A computer board hangs under our quadcopter, and it needs a housing that carries and guards it. Datum: the board's middle, z = 0 at the housing's open lower edge, where a flat sheet closes it.

Above, the frame offers M3 screws from the top at (±20, ±49) mm, with spacers that meet the housing at z = 31.4. The board is 101.6 mm square and 1.6 thick, its top is at z = 16.6 and its holes are at (±47.5, ±45.2). It weighs 155 g with its cooler, which sucks from below and blows toward -x.

Sockets face -y: USB at x = -19, network at -0.5 and video at 19, whose plug is 21 wide. A second USB faces +y at x = -19. A round power plug of 9 mm enters from -y at x = 37, z = 22.6. Thin aerial leads, 1.2 mm, pass round the board's edge. Two modules stick on the housing's outside by adhesive tape and need plain wall there: a 20 g regulator on the +x side, from y = -40 to -4 and z = 7 to 23, and a 6 g serial adapter on the -x side, from y = -75, past the corner, to -25 and z = 17 to 27. The board makes up to 25 W of heat. Two a year.

A box with a roof and open windows does the work: the board hangs from the roof, and plugs and air come through the sides. I print it in PETG upside down, on its roof. The large side windows run out at the lower edge, so they open upward in the printer and need no supports.

It is 112 mm square with 2.4 mm walls, which leaves 2.8 mm round the board for the aerial leads. Four bosses, 9 mm across, reach 12.4 mm down from the roof to the board's holes and hold M3 inserts. Four shorter ones take the frame's screws.

Front and back share one window from x = -44 to 30, 28 mm high, which passes the video plug with 0.5 mm to spare. The power plug has its own hole of 10.2 mm. The -x wall opens from y = -18 to 40 for the cooler's air. Four windows of 34 mm lighten the roof and let warm air out.

CAD program (build123d, mm):

```python
"""Cradle."""

from build123d import *

INSERT_L = 4
CRADLE_SCREWS = [(x, y) for x in (-20, 20) for y in (-49, 49)]
CRADLE_W = 112
CRADLE_H = 31.4
CRADLE_R = 5
CRADLE_WALL = 2.4
SIDE_WINDOW = (-18, 40, 22)  # from y, to y, height
ROOF_WINDOW, ROOF_PITCH, BOSS_D = 34, 40, 9
PC_T = 1.6
PC_LIFT = 15
PC_HOLES = [(x, y) for x in (-47.5, 47.5) for y in (-45.2, 45.2)]
VIDEO_X = 19
VIDEO_PLUG_W = 21  # the body of an HDMI type A plug
PORT_WINDOW, PORT_WINDOW_R = (-44, VIDEO_X + VIDEO_PLUG_W / 2 + 0.5, 28), 12  # from x, to x, height
JACK_X = 37
JACK_UP = 6
DC_PLUG_D = 9
UP = (Align.CENTER, Align.CENTER, Align.MIN)


def outline(points):
    """A closed polygon, as a face that looks up."""
    area = sum(a[0] * b[1] - b[0] * a[1] for a, b in zip(points, [*points[1:], points[0]]))
    return Face(Wire.make_polygon([(x, y, 0) for x, y in (points if area > 0 else points[::-1])]))


room, roof = CRADLE_W - 2 * CRADLE_WALL, CRADLE_H - CRADLE_WALL
with BuildPart() as cradle:
    with BuildSketch():
        RectangleRounded(CRADLE_W, CRADLE_W, CRADLE_R)
    extrude(amount=CRADLE_H)
    chamfer(cradle.edges().group_by(Axis.Z)[-1], 0.6)
    with BuildSketch():
        RectangleRounded(room, room, CRADLE_R - CRADLE_WALL)
    extrude(amount=roof, mode=Mode.SUBTRACT)
    with BuildSketch(Plane.XZ) as ports:  # front and back
        x0, x1, high = PORT_WINDOW
        add(outline([(x0, 0), (x1, 0), (x1, high), (x0, high)]))
        fillet(ports.vertices().group_by(Axis.Y)[-1].sort_by(Axis.X)[0], PORT_WINDOW_R)
    extrude(amount=CRADLE_W, both=True, mode=Mode.SUBTRACT)
    with BuildSketch(Plane.YZ.offset(-room / 2)) as side:  # the cooler blows out here
        y0, y1, high = SIDE_WINDOW
        add(outline([(y0, 0), (y1, 0), (y1, high), (y0, high)]))
        fillet(side.vertices().group_by(Axis.Y)[-1], PORT_WINDOW_R)
    extrude(amount=-CRADLE_WALL, mode=Mode.SUBTRACT)
    with Locations((JACK_X, -CRADLE_W / 2, PC_LIFT + PC_T + JACK_UP)):
        Cylinder(DC_PLUG_D / 2 + 0.6, 2 * CRADLE_WALL, rotation=(90, 0, 0), mode=Mode.SUBTRACT)
    with BuildSketch(Plane.XY.offset(roof)):
        with GridLocations(ROOF_PITCH, ROOF_PITCH, 2, 2):
            RectangleRounded(ROOF_WINDOW, ROOF_WINDOW, 6)
    extrude(amount=CRADLE_WALL, mode=Mode.SUBTRACT)
    with Locations([(x, y, PC_LIFT + PC_T) for x, y in PC_HOLES]):
        Cylinder(BOSS_D / 2, roof - PC_LIFT - PC_T, align=UP)
        Cylinder(2, 2 * INSERT_L, align=UP, mode=Mode.SUBTRACT)  # M3 heat-set inserts
    with Locations([(x, y, CRADLE_H - INSERT_L) for x, y in CRADLE_SCREWS]):
        Cylinder(BOSS_D / 2, INSERT_L, align=UP)
        Cylinder(2, INSERT_L, align=UP, mode=Mode.SUBTRACT)

result = cradle.part
```
